This piece joins a stepper motor to the bearing block of a ball screw, keeps the two in line and retains the screw's bearings. From the screw's axis on the block's outer face: the bearing bore is 19 mm and the last outer ring lies 1.7 mm inside it, set by a shim between the two bearings' outer rings that is chosen at assembly; four M4 threads are at ±26 mm across and ±13 mm up; a lock nut 13.5 mm across reaches 3.3 mm out, and the screw's 5 mm end 15 mm out; a clamp coupling, 16 mm across and 20 long, starts 6 mm out, has a clamp screw 3.5 mm from each end, and joins it to the motor, which is 42 mm square with a 22 mm pilot 2 high, a 5 mm shaft 18 long, and four M3 threads 4.5 deep on a 31 mm square. It bears 0.45 N·m and 250 N along the screw, the coupling's clamp screws must be reachable once it is assembled, and the yearly need is 100.

Length comes first: 15 mm of screw end, 1 mm of gap and 18 mm of motor shaft make 34 mm. The housing is milled from 6061, with the pilot seat and the spigot as its two accurate registers.

At the block's end an 18.95 mm spigot, 1.7 mm long, enters the bearing bore. It centres the housing and presses on the outer ring, so thrust toward the motor passes through it to four M4 screws. The flange there is 62 mm wide and 8 thick, because the screw heads have to sit outside the 42 mm square body.

Inside, a 22 mm bore takes the motor's pilot and runs 30 mm deep. The remaining 4 mm web has a 16.5 mm hole that clears the lock nut.

The motor's screws enter from the block's end. Counterbores 13 mm deep leave 21 mm under the heads, so M3 x 25 screws reach 4 mm into the motor. A 24 x 12 mm window in one side lets a key reach both clamp screws.

The model, in build123d:

```python
"""Motor housing. Along z from the bearing block. Its spigot centres it and holds the bearings' outer rings on their shim; the window lets a key reach the coupling."""

from build123d import *

CLEARANCE = {2.5: 2.9, 3: 3.4, 4: 4.5, 5: 5.5, 6: 6.6}
COUNTERBORE = {3: 6, 4: 8, 5: 10, 6: 11}
LEAD_IN = 0.5
SLIP = 0.05  # comes off the spigot's diameter
UP = (0, 0, 1)
DOWN = (0, 0, -1)
HANGING = (Align.CENTER, Align.CENTER, Align.MAX)
FIXED_BEARING = (19, 6)
SHOULDER_T = 6
BEARING_SHIM = 0.3
BEARING_BLOCK_T, BEARING_BLOCK_W = 20, 62
MOTOR_W = 42
MOTOR_PITCH = 31
MOTOR_PILOT = 22
SPACER_L, SPACER_FLANGE_T, SPACER_R, SPACER_WEB, SPACER_GRIP = 34, 8, 3, 4, 21  # motor housing
SPACER_SCREWS = [(y, z) for y in (-26, 26) for z in (-13, 13)]
COUPLING_X = 6
COUPLING_WAY = 16.5
KEY_WINDOW_L = 24
KEY_WINDOW_W = 12


def facing(way, points):
    """A place at each point, with its z axis along way."""
    return [Location(Plane(point, z_dir=way)) for point in points]


def grid(across, along, at=(0, 0)):
    """The four corners of a hole pattern."""
    return [(at[0] + i * across / 2, at[1] + k * along / 2) for i in (-1, 1) for k in (-1, 1)]


def drilled(places, d, depth=None):
    with Locations(*places):
        Hole(d / 2, depth)


def counterbored(places, size, sunk):
    with Locations(*places):
        CounterBoreHole(CLEARANCE[size] / 2, COUNTERBORE[size] / 2, sunk)


def seat(places, d, depth):
    """A close bore with its lead-in."""
    with Locations(*places):
        CounterSinkHole(d / 2, d / 2 + LEAD_IN, depth, 90)


def holes(points, d):
    """Round holes in the open sketch."""
    with Locations(*points):
        Circle(d / 2, mode=Mode.SUBTRACT)


spigot = BEARING_BLOCK_T - SHOULDER_T - 2 * FIXED_BEARING[1] - BEARING_SHIM
with BuildPart() as housing:
    with BuildSketch():
        RectangleRounded(BEARING_BLOCK_W, MOTOR_W, SPACER_R)
        holes(SPACER_SCREWS, CLEARANCE[4])
    extrude(amount=SPACER_FLANGE_T)
    with BuildSketch():
        RectangleRounded(MOTOR_W, MOTOR_W, SPACER_R)
    extrude(amount=SPACER_L)
    counterbored(facing(DOWN, [(x, y, 0) for x, y in grid(MOTOR_PITCH, MOTOR_PITCH)]), 3, SPACER_L - SPACER_GRIP)
    Cylinder((FIXED_BEARING[0] - SLIP) / 2, spigot, align=HANGING)
    drilled(facing(UP, [(0, 0, 0)]), COUPLING_WAY)
    seat(facing(UP, [(0, 0, SPACER_L)]), MOTOR_PILOT, SPACER_L - SPACER_WEB)
    with BuildSketch(Plane.XZ):
        with Locations((0, COUPLING_X + KEY_WINDOW_L / 2)):
            SlotOverall(KEY_WINDOW_L, KEY_WINDOW_W, rotation=90)
    extrude(amount=-MOTOR_W / 2, mode=Mode.SUBTRACT)

result = housing.part
```
